Side rail of the frame of an indoor 12 kV switch that hangs on a wall in a dry room. x counts from the middle cross member, z from the wall, y outward from the cross members' ends; pairs are (x, z), in mm.
- Wall bolts M16 at x -487, -42, 238, y 28. Switch up to 65 kg.
- Cross members 68 wide, 35 deep, tops at z 90: x -480, 0, 220.
- Main bearing, 40 spigot: (65, 70).
- Earthing shaft, 30 across, lowered in complete to (-383, 70); bearing plate M8 at (-414, 50), (-352, 50).
- Trip rod, 12 across, turns at (-105, 70).
- Closing-spring bracket, 1,580 N: M6 at (207, 80), (233, 80), (220, 38), (246, 38).
- Carrier stop M10 (127, 70); trip stud M6 (-25.5, 37.3); signal switch M4 (-181, 84), (-145, 84); spring anchor M4 (-136, 22); terminal strip M2.5 (-236, 40), (-228, 40).
- 2,000 a year.

One piece has to keep two shafts, the trip rod and the spring drive in line, and hang the switch on the wall. It is 4 mm S235, laser-cut and folded once. The seats of shafts, rod and drive lie in one flat web, so the fold can't alter their spacing.

The wall bolts lie 28 mm outside the web's inner face, so the foot turns outward. At 45 mm wide it leaves 17 mm beyond the bolt's axis, enough for a 30 mm washer. Slots of 26 x 18 take up errors along the row.

The 100 mm web keeps 10 mm of steel above the 40.2 mm bearing hole. A 34 mm notch, open at the top, lets the 30 mm earthing shaft down with its blades already on. At 780 mm long, the rail runs 6 mm past the outer cross members, which is room for their welds. The trip rod's hole is drilled after cutting, and the terminal strip's two are tapped. The hole at (-352, 85) is spare. A second spare, 6.6 mm at (36, 85), is left out: it would run 1.3 mm under the middle cross member, whose side is at x 34, and break into that member's weld.

The model, in FreeCAD:

```python
"""Far rail."""

import FreeCAD as App
import Part
from FreeCAD import Vector
from math import atan2, cos, degrees, hypot, radians, sin

RAIL_FROM, RAIL_TO, RAIL_H, RAIL_FOOT, RAIL_T = -520, 260, 100, 45, 4
INSIDE = 260  # from the middle pole to a rail's inner face
FOOT_SLOTS, FOOT_SLOT_Y, FOOT_SLOT = (-487, -42, 238), 288, (26, 18)  # for M16 wall bolts
SHAFT_Z = 70
MAIN, EARTH, TRIP = (65, SHAFT_Z), (-383, SHAFT_Z), (-105, SHAFT_Z)
BOSS_SPIGOT = 40
CLEAR = {4: 4.5, 5: 5.5, 6: 6.6, 8: 9, 10: 11, 12: 13.5}  # clearance holes
SNUG = {6: 6.2, 8: 8.2, 10: 10.2, 12: 12.2}  # holes that locate a bolt or turn on it
STOP_R = 62
PAWL_R = 41.5
PAWL_AT = 230
PAWL_TAIL = 4
TAIL_L = 23
BRACKET_BOLTS = ((207, 80), (233, 80), (220, 38), (246, 38))
TRIP_D = 12
TRIP_ARM_R = 14
TRIP_ARM_AT = -112
RETURN_ARM_R = 48
TRIP_STUD_AT = 87
RETURN_X = -136
BAR_PIN_D = 6
TRIP_GAP = 0.3
SWITCH_SCREWS = ((-181, 84), (-145, 84))
STRIP_AT = (-232, 40)
STRIP_PITCH = 8
STRIP_SCREW = 2.5
NOTCH_W = 34
BEARING_BOLTS = ((-31, -20), (31, -20))
SPARE_PLATE_HOLE = (31, 15)
ORIGIN = (0, 0)


def polar(r, angle, about=ORIGIN):
    return about[0] + r * cos(radians(angle)), about[1] + r * sin(radians(angle))


def heading(a, b):
    return degrees(atan2(b[1] - a[1], b[0] - a[0]))


def swung(point, angle, to=ORIGIN):
    """A point of a piece that is turned by angle and has its origin at to."""
    return polar(hypot(*point), heading(ORIGIN, point) + angle, to)


STOP = polar(STOP_R, 0, MAIN)
PAWL = polar(PAWL_R, PAWL_AT, MAIN)
RETURN_PIN = polar(RETURN_ARM_R, -90, TRIP)
BAR_PIN = polar(TRIP_ARM_R, TRIP_ARM_AT, TRIP)
TRIP_TIP = swung((-PAWL_TAIL - TRIP_GAP - BAR_PIN_D / 2, 2 - TAIL_L), PAWL_AT + 90, PAWL)
BAR_WAY = heading(BAR_PIN, TRIP_TIP)
TRIP_STUD, RETURN_ANCHOR = polar(TRIP_STUD_AT, BAR_WAY, BAR_PIN), (RETURN_X, RETURN_PIN[1])
STRIP_FIXINGS = [swung((x, 0), 0, STRIP_AT) for x in (-STRIP_PITCH / 2, STRIP_PITCH / 2)]
BEARING_LEFT, BEARING_RIGHT = (swung(p, 0, EARTH) for p in BEARING_BOLTS)


def outline(*curves):
    """A face inside a closed run of lines and arcs."""
    return Part.Face(Part.Wire([curve.toShape() for curve in curves]))


def bent_section():
    """The edge of the bent sheet, on the plane x = RAIL_FROM."""
    def at(y, z):
        return Vector(RAIL_FROM, y, z)

    inner, outer = RAIL_T, 2 * RAIL_T  # bend radii
    c = outer  # the bend's centre is at y = z = c
    k = cos(radians(45))
    return outline(
        Part.LineSegment(at(0, RAIL_H), at(0, c)),
        Part.Arc(at(0, c), at(c - outer * k, c - outer * k), at(c, 0)),
        Part.LineSegment(at(c, 0), at(RAIL_FOOT, 0)),
        Part.LineSegment(at(RAIL_FOOT, 0), at(RAIL_FOOT, RAIL_T)),
        Part.LineSegment(at(RAIL_FOOT, RAIL_T), at(c, RAIL_T)),
        Part.Arc(at(c, RAIL_T), at(c - inner * k, c - inner * k), at(RAIL_T, c)),
        Part.LineSegment(at(RAIL_T, c), at(RAIL_T, RAIL_H)),
        Part.LineSegment(at(RAIL_T, RAIL_H), at(0, RAIL_H)),
    )


def foot_slot(x, y):
    """A cutter for a slot along x through the foot."""
    length, width = FOOT_SLOT
    r, c = width / 2, (length - width) / 2
    a, b = Vector(x - c, y - r, -1), Vector(x + c, y - r, -1)
    d, e = Vector(x + c, y + r, -1), Vector(x - c, y + r, -1)
    face = outline(
        Part.LineSegment(a, b),
        Part.Arc(b, Vector(x + c + r, y, -1), d),
        Part.LineSegment(d, e),
        Part.Arc(e, Vector(x - c - r, y, -1), a),
    )
    return face.extrude(Vector(0, 0, RAIL_T + 2))


def shaft_notch():
    """A cutter for the round-bottomed notch, open at the top of the web."""
    x, r, top = EARTH[0], NOTCH_W / 2, RAIL_H + 1
    a, b = Vector(x - r, -1, top), Vector(x - r, -1, SHAFT_Z)
    c, d = Vector(x + r, -1, SHAFT_Z), Vector(x + r, -1, top)
    face = outline(
        Part.LineSegment(a, b),
        Part.Arc(b, Vector(x, -1, SHAFT_Z - r), c),
        Part.LineSegment(c, d),
        Part.LineSegment(d, a),
    )
    return face.extrude(Vector(0, RAIL_T + 2, 0))


def drill(d, *places):
    """Cutters for holes through the web at places (x, z)."""
    return [Part.makeCylinder(d / 2, RAIL_T + 2, Vector(x, -1, z), Vector(0, 1, 0)) for x, z in places]


def make_far_rail():
    """The web's inner face lies on y = 0; the foot points outward."""
    piece = bent_section().extrude(Vector(RAIL_TO - RAIL_FROM, 0, 0))
    cutters = [foot_slot(x, FOOT_SLOT_Y - INSIDE) for x in FOOT_SLOTS]
    cutters.append(shaft_notch())  # the earthing shaft is lowered into this notch
    cutters += drill(BOSS_SPIGOT + 0.2, MAIN)
    cutters += drill(TRIP_D + 0.1, TRIP)
    cutters += drill(SNUG[10], STOP)
    cutters += drill(SNUG[8], BEARING_LEFT, BEARING_RIGHT)
    cutters += drill(CLEAR[6], *BRACKET_BOLTS)
    cutters += drill(CLEAR[4], *SWITCH_SCREWS, RETURN_ANCHOR)
    cutters += drill(SNUG[8], swung(SPARE_PLATE_HOLE, 0, EARTH))
    cutters += drill(CLEAR[6], TRIP_STUD)
    cutters += drill(STRIP_SCREW, *STRIP_FIXINGS)  # tapped
    return piece.cut(cutters)


result = make_far_rail()
Part.show(result)
```
